Air for a substation's switchgear rooms enters low in the doors, beside a dusty road, and this louvre must keep out spray that falls at up to 60° from the vertical. It covers an opening of 286 x 186 mm from outside, round which the door has four 4.1 mm holes at 330 x 230 mm about the same centre. Behind it sits a cage with 275 x 175 mm of room inside, whose filter mat begins 28.5 mm in from the door's outer face. There are four such vents in a house, so plan on 1200 a year.

Rain sets the blades. Each of the four rises inward at 45° from the lower edge of its slot, so water that lands on it runs back outside. A slot is 37 mm high and the blade's tip stands 25 mm up, which leaves 12 mm open to a level view. Spray at 60° from the vertical falls 13 mm over the blade's 23 mm of depth, so it strikes the blade.

The blades come out of the panel itself. Each is cut free on three sides and folded in, so there is nothing to join. They are 266 mm long, fit inside the cage, and end about 6 mm before the mat.

The panel is 360 x 260 mm and overlaps the door's opening by 37 mm all round, enough for the rivets.

I chose 1.5 mm aluminium 5052-H32, as it bends to a radius of its own thickness and its many cut edges can't rust where grit wears the coating. A laser and a press brake suit 1200 a year.

The model, in CadQuery:

```python
"""Small vent louvre."""

import math

import cadquery as cq

THIN = 1.5
RIVET_HOLE = 4.1
SMALL_VENT = (360, 260)
VENT_RIM = 45
BLADE_PITCH = 46
BLADE_WEB = 9
BLADE_RISE = 23

size = SMALL_VENT

w, h = (v - 2 * VENT_RIM for v in size)
count, gap = round(h / BLADE_PITCH), BLADE_PITCH - BLADE_WEB
levels = [(k - (count - 1) / 2) * BLADE_PITCH for k in range(count)]

panel = (
    cq.Workplane("XZ")
    .rect(*size)
    .extrude(THIN)
    .edges("|Y")
    .fillet(3)
    .rarray(1, BLADE_PITCH, 1, count)
    .rect(w, gap)
    .cutBlind(THIN)
    .rarray(size[0] - 30, size[1] - 30, 2, 2)
    .circle(RIVET_HOLE / 2)
    .cutBlind(THIN)
)

# One blade, its root at z = 0: a short upright foot, then a 45 degree slope
slant = THIN / math.sqrt(2)
bend = 2 - THIN * math.tan(math.radians(22.5))
blade = (
    cq.Workplane("YZ")
    .polyline([
        (-THIN, 0),
        (0, 0),
        (0, bend),
        (BLADE_RISE - THIN + slant, 2 + BLADE_RISE - slant),
        (BLADE_RISE - THIN, 2 + BLADE_RISE),
        (-THIN, 2),
    ])
    .close()
    .extrude((w - 4) / 2, both=True)
    .edges(cq.selectors.NearestToPointSelector((0, -THIN, 2)))
    .fillet(2 * THIN)
    .edges(cq.selectors.NearestToPointSelector((0, 0, bend)))
    .fillet(THIN)
)

for root in (z - gap / 2 for z in levels):
    panel = panel.union(blade.translate((0, 0, root)))

result = panel
```
